On a survey drone's right wing, this control surface steers pitch and roll by swinging 20° up and down. Measure along the hinge line from the servo arm's plane, outward positive: the wing's cut-out leaves room from −8.8 to 362.8 mm, its wall stands 0.4 mm ahead of the hinge line, and hinges with 2 mm shanks and 3.4 mm knuckles sit at 16, 180 and 335. The pushrod, of 2 mm wire, takes hold 13 mm below the hinge line. The wing's section is about 11 mm thick at the hinge inboard and 7 outboard, and runs out 39 and 26 mm behind it. Air loads reach about 0.05 N m, but a stalled servo can pull with 0.5 N m, or 38 N at the rod. Thirty are needed a year, for flight in snow down to −30 °C.

A stalled servo loads this part far more than the air does, so the horn sets the strength and the rest can be thin. I print it all in one piece of PA12, horn included, which saves a glued joint at the most loaded spot. The horn is 2 mm thick and nearly 8 mm wide where it leaves the skin. There 38 N at 9 mm gives 17 MPa, which nylon stands. Its hole is drilled to 2.1 mm after printing, for little play on the wire.

The shell has a 0.9 mm skin and a 1 mm nose wall. The nose starts 0.4 mm behind the hinge line and is bevelled by 25° above and below, so it clears the wing at 20°. Solid blocks 6 mm wide take the hinge shanks to 11 mm behind the hinge line; the recesses for the knuckles leave 9 mm of that for bonding. Short slots in the nose let the loose powder out. The inmost is only 1 mm wide, but the hollow runs on behind the blocks, so that end also empties through the next slot. Left open, the slots would let meltwater run in and freeze behind the hinge. So once the powder is out and the part is painted, I close all five with polyester tape, at most 0.1 mm thick, with an acrylic adhesive rated for −30 °C or colder. It is wrapped round the nose and laps 2 mm past both ends of each slot, which keeps it off the horn and out of the knuckles' recesses. At 20° the bare nose passes the wing's wall at 0.5 mm, so at least 0.4 mm is left over the tape.

CAD program (CadQuery, mm):

```python
"""Right elevon, in the wing's frame: x forward, y to the left, z up. The brief's zero on the hinge line lies at (-96.3, -300, 5.8)."""

import math
import cadquery as cq

X, Y = cq.Vector(1, 0, 0), cq.Vector(0, 1, 0)
FAR = 60  # a cut or a rib that runs right through
SKIN = 0.9
RIB = 1.0
GLUE = 0.2
SLIM = ((0, 0), (0.01, 0.27), (0.04, 0.52), (0.1, 0.77), (0.2, 0.95), (0.32, 1), (0.45, 0.94), (0.6, 0.77), (0.75, 0.54), (0.88, 0.29), (1, 0))
WING_FOIL = (((60, 118, -116, 30, 0), (170, 81, -122, 24.5, 0), (300, 37, -135, 20.5, 4), (425, -7, -154, 17, 8), (600, -78, -188, 13, 13), (768, -157, -230, 8.5, 18)), SLIM, 0.015, 1)
FOIL_STEPS = (0.1, 0.2, 0.32, 0.45, 0.57, 0.68, 0.78, 0.87, 0.94, 1)
HORN_HOLE = 2.1
HINGE_GAP = 0.4
BEVEL = 25
HORN = 13
HORN_T = 2
KNUCKLE_D = 3.4
POINT_D = 2
POINT_L = 11


def tan(degrees):
    return math.tan(math.radians(degrees))


def steps(first, last, count):
    return [first + (last - first) * k / (count - 1) for k in range(count)]


def blend(rows, s):
    """The row at s, on curves that pass through the given rows and never overshoot them."""
    rates = [[(v - u) / (b[0] - a[0]) for u, v in zip(a, b)] for a, b in zip(rows, rows[1:])]
    slopes = [rates[0], *([2 * p * q / (p + q) if p * q > 0 else 0 for p, q in zip(a, b)] for a, b in zip(rates, rates[1:])), rates[-1]]
    k = min(max(sum(r[0] <= s for r in rows) - 1, 0), len(rows) - 2)
    h = rows[k + 1][0] - rows[k][0]
    t = (s - rows[k][0]) / h
    return [(1 + 2 * t) * (1 - t) ** 2 * a + t * (1 - t) ** 2 * h * p + t * t * (3 - 2 * t) * b + t * t * (t - 1) * h * q for a, b, p, q in zip(rows[k], rows[k + 1], slopes[k], slopes[k + 1])]


def foil_point(foil, y, share, face=0):
    """At span y and that share of the chord: on the upper face (1), the lower face (-1) or the mean line (0)."""
    rows, shape, camber, edge = foil
    _, front, rear, thick, rise = blend(rows, y)
    half = thick / 2 * blend([(math.sqrt(a), b) for a, b in shape], math.sqrt(share))[1] + edge / 2 * share ** 2
    return cq.Vector(front + share * (rear - front), y, rise + 4 * camber * (front - rear) * share * (1 - share) + face * half)


def foil_section(foil, y, wall=0):
    """The aerofoil at span y, or the room inside its skin."""
    last = 1
    if wall:
        deep = lambda share: (foil_point(foil, y, share, 1) - foil_point(foil, y, share, -1)).z
        for _ in range(6):
            last -= (deep(last) - 2 * wall - 1) / (deep(last) - deep(last - 0.01)) * 0.01
    rim = lambda s: foil_point(foil, y, s * s * last, 1 if s > 0 else -1)
    marks = [*(-s for s in FOIL_STEPS[::-1]), 0, *FOIL_STEPS]
    points = [rim(s) + (Y.cross(rim(s + 0.005) - rim(s - 0.005)).normalized() * -wall if wall else cq.Vector()) for s in marks]
    return cq.Wire.assembleEdges([cq.Edge.makeSpline(points, parameters=marks), cq.Edge.makeLine(points[-1], points[0])])


def foil_solid(foil, stations, wall=0):
    return cq.Workplane(obj=cq.Solid.makeLoft([foil_section(foil, y, wall) for y in stations]))


def hinge_line(root, tip):
    along = (tip - root).normalized()
    forward = (X - along * along.x).normalized()
    return cq.Plane(root, forward, forward.cross(along))


ELEVON_HINGE = hinge_line(foil_point(WING_FOIL, 300, 0.775), foil_point(WING_FOIL, 660, 0.73))
ELEVON_START, ELEVON_END = -8, 362
ELEVON_POINTS = (16, 180, 335)


def on_hinge(part):
    """A part drawn with the hinge line as its y axis, moved to its place in the wing."""
    return cq.Workplane(obj=part.val().moved(cq.Location(ELEVON_HINGE)))


def hinge_holes():
    holes = cq.Workplane("XY")
    for y in ELEVON_POINTS:
        knuckle = cq.Workplane("XZ", origin=(0, y, 0)).circle((KNUCKLE_D + 0.8) / 2).extrude(2, both=True)
        point = cq.Workplane("YZ", origin=(0, y, 0)).circle(POINT_D / 2 + GLUE).extrude(-POINT_L)
        holes = holes.add(knuckle.union(point))
    return holes.combine()


def bevelled(inset=0):
    """All that lies behind the double bevel of a control surface's nose."""
    nose = -HINGE_GAP - inset
    return (
        cq.Workplane("XZ", origin=(0, ELEVON_END - inset, 0))
        .polyline([(nose, -0.8), (nose, 0.8), (nose - 20 * tan(BEVEL), 20.8), (-FAR, 20.8), (-FAR, -20.8), (nose - 20 * tan(BEVEL), -20.8)])
        .close()
        .extrude(ELEVON_END - ELEVON_START - 2 * inset)
    )


def horn():
    hole = cq.Workplane("XZ", origin=(0, 0, -HORN)).circle(HORN_HOLE / 2).extrude(HORN_T, both=True)
    return (
        cq.Workplane("XZ")
        .polyline([(-14, -1), (-2.5, -HORN - 3), (5.5, -HORN - 3), (-4, -4), (-4, -1)])
        .close()
        .extrude(HORN_T / 2, both=True)
        .edges("|Y").edges(cq.selectors.NearestToPointSelector((-2.5, 0, -HORN - 3))).fillet(3)
        .edges("|Y").edges(cq.selectors.NearestToPointSelector((5.5, 0, -HORN - 3))).fillet(2.5)
        .cut(hole)
    )


def make_left_elevon():
    first, last = (ELEVON_HINGE.toWorldCoords((0, y, 0)).y for y in (ELEVON_START - 20, ELEVON_END + 10))
    stations = steps(first, last, 7)
    marks = (0, *ELEVON_POINTS, ELEVON_END)

    inside = bevelled(RIB)
    for y in marks[:-1]:
        inside = inside.cut(cq.Workplane("XY", origin=(-(POINT_L + 3) / 2, y, 0)).box(POINT_L + 5, 6, 2 * FAR))
    room = foil_solid(WING_FOIL, stations, SKIN).intersect(on_hinge(inside))

    openings = hinge_holes()
    for a, b in zip((ELEVON_START, *marks), marks):  # the loose powder leaves by these; tape then closes them
        half = min(4, (b - a) / 2 - 3.5)
        openings = openings.union(cq.Workplane("XY", origin=(-1.5, (a + b) / 2, 0)).box(5, 2 * half, 4))

    return (
        foil_solid(WING_FOIL, stations)
        .intersect(on_hinge(bevelled()))
        .cut(room)
        .union(on_hinge(horn()))
        .cut(on_hinge(openings))
    )


result = make_left_elevon().mirror("XZ")
```
